If a robot's lower arm swings forward past its working range, this part must catch it before metal meets metal. It sits on a flat upright seat with one M6 thread, whose axis is the datum. A wall stands 15 mm behind the axis, square to the seat and 36 mm high off it, from 43 mm below the axis to 21 above (6 at its outer edge). The arm arrives from in front with a flat pad, 32 mm tall and 30 wide, leaning 14° with its top toward the wall. At contact the pad's middle is 13.6 mm ahead of the axis, level with it and 19 mm off the seat; when it has come to 12.5 mm, the arm's own edge meets the turret's iron foot. Where the turret is turned so that the arm comes down on a corner of the base, it meets iron at 20 mm already, and over the battery hood at the base's back it meets metal at about 95, 1° past its range. The drive can hold 10.5 kN against the part; a full-speed overrun brings an estimated 390 J. The seat leaves room from 53 mm below the axis to 37 above, and 31 ahead. Paint mist and water reach it. Make 300 a year.

The blow must go into the wall, not the screw. So this is a wedge with a flat back, 36 mm tall, that bears on the wall, and a sloping front that meets the arm. It is milled from hard TPU block with a modulus of about 150 MPa, which gives under the arm and stands water.

The front leans 23°, 2° more than the pad when it arrives there, so the pad's lower edge touches first and the load builds up. There are 60 mm of TPU between pad and wall at the axis. The drive's 10.5 kN makes about 10,500/(32 × 30) = 11 MPa under the pad.

The block stands 50 mm off its seat. The screw's head lies in an 11 mm recess, 12 deep, and bears 38 mm above the seat; the pad ends at 34, so it never strikes the head. The screw only holds the wedge in place. In a full-speed stop the TPU round it moves about 6 mm toward the wall and bends it, so wedge and screw are renewed after one.

The brief has the pad touch at 13.6 mm. A front there can give only about 1 mm before the arm's edge meets the turret's foot, but 11 MPa squeezes its 28 mm of hard TPU (modulus 60 to 150 MPa) by 2 to 5 mm, and 390 J over 1 mm would be 390 kN. Over a corner of the base the arm strikes iron 6 mm before it reaches such a wedge. So the front stands 45 mm ahead at the axis, where the pad arrives at 21°. That leaves about 25 mm to stop in, over those corners too. It takes 56 mm of room ahead instead of 31, so the seat's designer is asked for 25 more.

The drive alone squeezes these 60 mm by 60 × 11/150 = 4 mm, well short of iron. 390 J over 20 mm make 20 kN on average and about 40 at the peak; if the drive still pushes, its 10.5 kN add 210 J and make them 30 and 60, which the wall must bear, and its designer is asked for that. The grade matters: at 150 MPa the TPU under the pad has 960 × 150/60 = 2,400 N/mm and takes up about 750 J in 25 mm, but at 60 MPa only 300.

Over the battery hood even this block misses its need: only 5 mm of the pad's way lie between the end of the range and the hood, and no block stops the arm in that. There the controller must end the range earlier, by as much as the arm needs to stop. These sums take the TPU as a plain spring, which it isn't when squeezed by a third, so the block's limit has to be tested, with 390 J and the drive pushing.

The model, in FreeCAD:

```python
"""Front bumper, drawn in the robot's frame: x points ahead, toward the arm, and z up.

Its seat is the plane y = -134, from which it rises toward -y. The screw's axis is at x = 141, z = 267, and the wall at x = 126.
"""

import FreeCAD as App
import Part
from FreeCAD import Vector

CLEARANCE = 6.6  # M6
COUNTERBORE = 11
FRONT_BUMPER, FRONT_BUMPER_Y, FRONT_BUMPER_SCREW = [(126, 240, 2), (197, 240, 2), (174, 295, 3), (134, 295, 3), (126, 276, 3)], -134, (141, 267)  # the front leans 23 degrees, and gives 25 before metal meets
BUMPER_HIGH, BUMPER_GRIP = 50, 38  # off the seat: the block's top, and the face under the screw's head
OUT = Vector(0, -1, 0)

points = [Vector(x, FRONT_BUMPER_Y, z) for x, z, radius in FRONT_BUMPER]
piece = Part.Face(Part.makePolygon(points + points[:1])).extrude(OUT * BUMPER_HIGH)

for point, (x, z, radius) in zip(points, FRONT_BUMPER):
    middle = point + OUT * (BUMPER_HIGH / 2)
    piece = piece.makeFillet(radius, [e for e in piece.Edges if e.CenterOfMass.distanceToPoint(middle) < 0.01])

x, z = FRONT_BUMPER_SCREW
clear = Part.makeCylinder(CLEARANCE / 2, BUMPER_HIGH + 2, Vector(x, FRONT_BUMPER_Y + 1, z), OUT)
sunk = Part.makeCylinder(COUNTERBORE / 2, BUMPER_HIGH - BUMPER_GRIP + 1, Vector(x, FRONT_BUMPER_Y - BUMPER_GRIP, z), OUT)

result = piece.cut(clear).cut(sunk)
Part.show(result)
```
